- Presses a heater mat and its sponge insulation up into a ring-shaped recess under a heated chamber.
- Datum: chamber axis and the flat pads on its underside. The recess is 6 mm deep, from 62 to 152 mm radius.
- Mat: 296 outside, 132 inside, 1.5 thick, up to 100 °C. Sponge: same outline, 6 thick, to be squeezed by about a quarter.
- Four pillars screw into the pads by M5 studs, at 172 mm radius and 45°. They are 50 mm long and stand on a base 52 mm below the pads, so this part may be clamped in the 2 mm between.
- The mat's leads leave through a 16 mm boss at 130 mm radius, 275°, reaching 3.5 mm below the pads.
- Keep clear of a motor mount of 57 mm radius in the middle, and of fittings that start at 162 mm radius, at 0°, 255°, 290° and 335°.
- 300 a year.

The pillars already screw into the pads, so the plate borrows them: four arms, 20 mm wide, reach out at 45° and are clamped under the pillars through 5.5 mm holes. It needs no screws of its own.

Lying flat on the pads, the plate leaves 6 − 1.5 = 4.5 mm for the 6 mm sponge, which is a squeeze of a quarter. Even a soft silicone sponge then pushes back with some 14 kPa, or 770 N over the mat's 551 cm². Under that a 2 mm plate would bow by about 9 mm, even if it were held all round its rim. So it would give way by most of the 1.5 mm of squeeze, and round the middle hole little would be left to hold the mat if its adhesive tires.

So the plate is 10 mm thick, which is 125 times as stiff and bows by only some 0.15 mm on its four arms. It weighs 1.6 kg. Only 2 mm fit between pillars and pads, so each arm has a pocket, 14 mm wide and 8 mm deep from below, that takes the pillar's end and leaves 2 mm to clamp. The pillars' 10 mm hexagons, 11.5 mm over the corners, have 1.2 mm of room in it, and the arm keeps a 3 mm wall round it. The sponge must be of a soft grade.

The lead boss ends 6.5 mm up inside the plate and can't keep the mains leads off the metal. So the lower edge of its hole is rounded to 3 mm, and the leads must run through it in a silicone-glass sleeve, 6 mm in bore and 65 mm long, which I ask of the harness's designer.

The disc is 300 mm across, 2 mm wider than the mat all round, and stays 12 mm short of the fittings. Its 128 mm middle hole clears the motor mount by 7 mm. A 22 mm hole gives the lead boss 3 mm all round.

I cut it by laser from 10 mm aluminium 5052-H32. Its 5.5 mm holes are then drilled, and the pockets and the rounded edge milled, from below with the top flat on the table, so that the 2 mm come true whatever the sheet's thickness. It has no bends, and it stays bare, with no paint to age on the hot side. The corners between disc and arms are rounded to 4 mm.

CAD program (FreeCAD, mm):

```python
"""Heater plate, seen from above. Its underside is at z = 0; its top, at z = PLATE, lies on the pads."""

from math import cos, radians, sin

import FreeCAD as App
import Part
from FreeCAD import Vector

PLATE = 10  # stiff enough to squeeze the sponge
CLAMPED = 2  # left between pillars and pads
POCKET_D = 14  # takes the end of a pillar, 10 across flats
NOZZLE_AT = (172, 52)
PAD_R = NOZZLE_AT[0]
LEADS_D = 20
UP = Vector(0, 0, 1)


def polar(r, angle):
    return r * cos(radians(angle)), r * sin(radians(angle))


def ring_of(r, count, start=0):
    return [polar(r, start + 360 * i / count) for i in range(count)]


PILLARS = ring_of(PAD_R, 4, 45)
LEADS_AT = polar(130, 275)


def circles(*groups):
    """Circles from pairs of a diameter and its places."""
    return Part.Compound([
        Part.Face(Part.Wire(Part.makeCircle(d / 2, Vector(x, y, 0))))
        for d, points in groups
        for x, y in points
    ])


def slot(half, r, angle):
    """Slot face through the origin, with its end centres at +-half."""
    a, b = Vector(-half, -r, 0), Vector(half, -r, 0)
    c, d = Vector(half, r, 0), Vector(-half, r, 0)
    wire = Part.Wire([
        Part.makeLine(a, b),
        Part.Arc(b, Vector(half + r, 0, 0), c).toShape(),
        Part.makeLine(c, d),
        Part.Arc(d, Vector(-half - r, 0, 0), a).toShape(),
    ])
    return Part.Face(wire).rotated(Vector(), UP, angle)


# The disc's seam is turned into an arm, where the fuse removes it
disc = Part.makeCylinder(150, PLATE).rotated(Vector(), UP, 45)
arms = [slot(PAD_R, 10, angle).extrude(UP * PLATE) for angle in (45, 135)]
part = disc.multiFuse(arms).removeSplitter()

# Upright edges where the arms meet the disc
corners = [
    e for e in part.Edges
    if abs(e.CenterOfMass.z - PLATE / 2) < 1e-4 and e.CenterOfMass.Length < 151
]
part = part.makeFillet(4, corners)

holes = circles((128, [(0, 0)]), (5.5, PILLARS), (LEADS_D + 2, [LEADS_AT]))
pockets = circles((POCKET_D, PILLARS))
result = part.cut(holes.extrude(UP * PLATE)).cut(pockets.extrude(UP * (PLATE - CLAMPED)))

# Lower edge of the lead hole, where the mains leads pass
lead_edge = [e for e in result.Edges if (e.CenterOfMass - Vector(*LEADS_AT, 0)).Length < 0.01]
result = result.makeFillet(3, lead_edge)
Part.show(result)
```
